We need a plate that covers both operator consoles of a wet bench and carries the front of its work deck. Water and acid drips from the deck must not reach the electrics below.

Measure from the corner between the front wall's inner face and the left wall's inner face. The right wall is 1780 away, and both side walls have a seat 2 mm deep for the plate's ends. The console boxes stand from 80 to 850 and from 930 to 1700 across. Their backs end 200 behind the front wall and are 10 thick. From 208 back, the loose deck plates above have exhaust slots, which must stay open.

Loose deck plates lie on this part from 31 back. A strip 20 wide, from 10 to 30 back, is fixed on top to stop them sliding forward. Someone may lean on the deck with 200 N.

The shell is welded polypropylene. Build rate: 12 benches a year, one plate in each.

One plate over both consoles leaves no joint above the electrics. It is a plain rectangle of PP, 200 x 1784 x 10, cut on the panel saw and welded in.

The length is the 1780 between the side walls plus 2 mm at each end. The plate so finds its own height in the walls' seats, which saves the welder measuring and clamping.

The depth of 200 ends flush with the consoles' backs, which carry the rear edge. It also stops 8 mm short of the loose plates' exhaust slots, so these draw freely and liquid falls behind the consoles.

The thickness follows from the hand on the deck. Between front wall and back the plate spans 190. With 200 N in the middle, shared by a strip 100 wide, the stress is (200 x 190 / 4) / (100 x 10² / 6) = 5.7 MPa, which PP bears easily. Ribs are not needed, and the top stays flat for the decks.

CAD program (build123d, mm):

```python
"""Console roof. The origin is the lower rear corner at the left end: 200 behind the front wall's inner face, and 2 beyond the left wall's inner face, in its seat.
x runs toward the front wall, y to the right and z up."""

from build123d import *

WIDTH = 1800
WALL = 10
LEFT = WALL
RIGHT = WIDTH - WALL
FRONT = -WALL
REBATE = 2
SPAN = (LEFT - REBATE, RIGHT + REBATE)
CONSOLE_X = -200
CUT = Mode.SUBTRACT


def rect(u0, u1, v0, v1, r=0, mode=Mode.ADD):
    """A rectangle between limits, in the open sketch."""
    window(((u0 + u1) / 2, (v0 + v1) / 2), (abs(u1 - u0), abs(v1 - v0)), r, mode=mode)


def window(at, size, r=0, grow=0, mode=CUT):
    """A rectangle about a middle, grown all round, in the open sketch."""
    with Locations(at):
        if r:
            RectangleRounded(size[0] + 2 * grow, size[1] + 2 * grow, r, mode=mode)
        else:
            Rectangle(size[0] + 2 * grow, size[1] + 2 * grow, mode=mode)


def circles(d, points=((0, 0),), mode=CUT):
    with Locations(*points):
        Circle(d / 2, mode=mode)


length = FRONT - CONSOLE_X + WALL
width = SPAN[1] - SPAN[0]
thickness = WALL
holes = ()
d = 0

with BuildPart() as p:
    with BuildSketch():
        rect(0, length, 0, width)
        if holes:
            circles(d, holes)
    extrude(amount=thickness)

result = p.part
```
